A hub motor's fixed axle, 16 mm in diameter, lies in the open groove of an aluminium block under a cart. This part holds it up and stops it from turning. The axle has a flat facing down, 7 mm from its axis and 40 mm long from the block's outer end; it stands 0.5 mm below the block's underside. The block is 50 mm wide and 63 mm long, with M8 threads 11 and 34 mm from that end, 16 mm each side of the axle. They are tightened to 4.5 N m. The motor reacts with up to 28 N m in both directions, and fitters remove the wheel from below with hand tools. Forty-eight a year, exposed to wet floors.

The flat stands proud of the block, so a plain plate drawn up by the four screws bears on the axle alone. At 4.5 N m each M8 gives about 2.8 kN (torque / 0.2 d), 11 kN together. The axle can turn only by tilting the plate over the edge of the flat, 3.8 mm off centre, which takes 43 N m even without friction.

Thickness follows from bending between the screw rows: 5.6 kN x 16 mm is 90 N m. On a 45 mm long plate that is 190 MPa at 8 mm, within mild steel's 235 MPa; at 6 mm it would be over 330 MPa.

The plate is 45 x 54 mm, so it covers the whole flat. The four 9 mm holes and the outline are one laser cut. It is tumbled and zinc-plated.

The part in build123d (millimetres):

```python
"""Clamp plate."""

from build123d import *

EDGE_R = 2
CLEAR = {3: 3.4, 4: 4.5, 5: 5.5, 6: 6.6, 8: 9}
BLOCK_W = 50
CLAMP_L = 45
CLAMP_T = 8
CLAMP_SCREWS = [(x, y) for x in (11, 34) for y in (-16, 16)]

with BuildPart() as plate:
    with BuildSketch():
        RectangleRounded(CLAMP_L, BLOCK_W + 4, 2 * EDGE_R, align=(Align.MIN, Align.CENTER))
        with Locations(*CLAMP_SCREWS):
            Circle(CLEAR[8] / 2, mode=Mode.SUBTRACT)
    extrude(amount=CLAMP_T)

result = plate.part
```
